Background: a drone motor's shaft runs in two 6900 ball bearings. A screw at the shaft's foot clamps both inner rings, and something between the rings has to take that pull so that it doesn't go through the balls.

Requirements:
- Fits round a 10 mm shaft, between inner rings whose facing sides are 12 mm apart.
- Touches the inner rings only; their shoulders are 13.8 mm across.
- Takes the pull of an M4 stainless screw, up to about 3 kN.
- Spins with the shaft at up to 5,973 rpm.
- Slides on by hand.
- Damp air may reach it; it can't be serviced without taking the motor apart.
- 6,000 a year.

A plain sleeve does it; what matters is that its ends are square and its length is right, because the length sets how the two inner rings stand to each other. Parting it from tube on a lathe gives both ends and the bore in one go.

The length is 12 mm. The bore is 10.2 mm, which leaves 0.1 mm all round the shaft: it slides on by hand, yet can't sit far enough off centre to matter for balance. The outside is 12 mm, 0.9 mm inside the rings' shoulders, so it stays away from the seals.

That leaves a wall of 0.9 mm and 31 mm² of section. At 3 kN the stress is 96 MPa, under half of what stainless 304 yields at. The same steel needs no coating, which would upset the length. Tumbling takes off the burrs that would otherwise hold the rings apart.

CAD program (FreeCAD, mm):

```python
"""Bearing spacer. Carries the shaft screw's pull past the balls"""

import FreeCAD as App
import Part
from FreeCAD import Vector

BEARING_W = 6
BEARING_Z = (8, 26)
SPACER_D = 12
SPACER_BORE = 10.2

outside = SPACER_D
bore = SPACER_BORE
z0 = BEARING_Z[0] + BEARING_W
z1 = BEARING_Z[1]

body = Part.makeCylinder(outside / 2, z1 - z0, Vector(0, 0, z0))
result = body.cut(Part.makeCylinder(bore / 2, z1 - z0, Vector(0, 0, z0)))
Part.show(result)
```
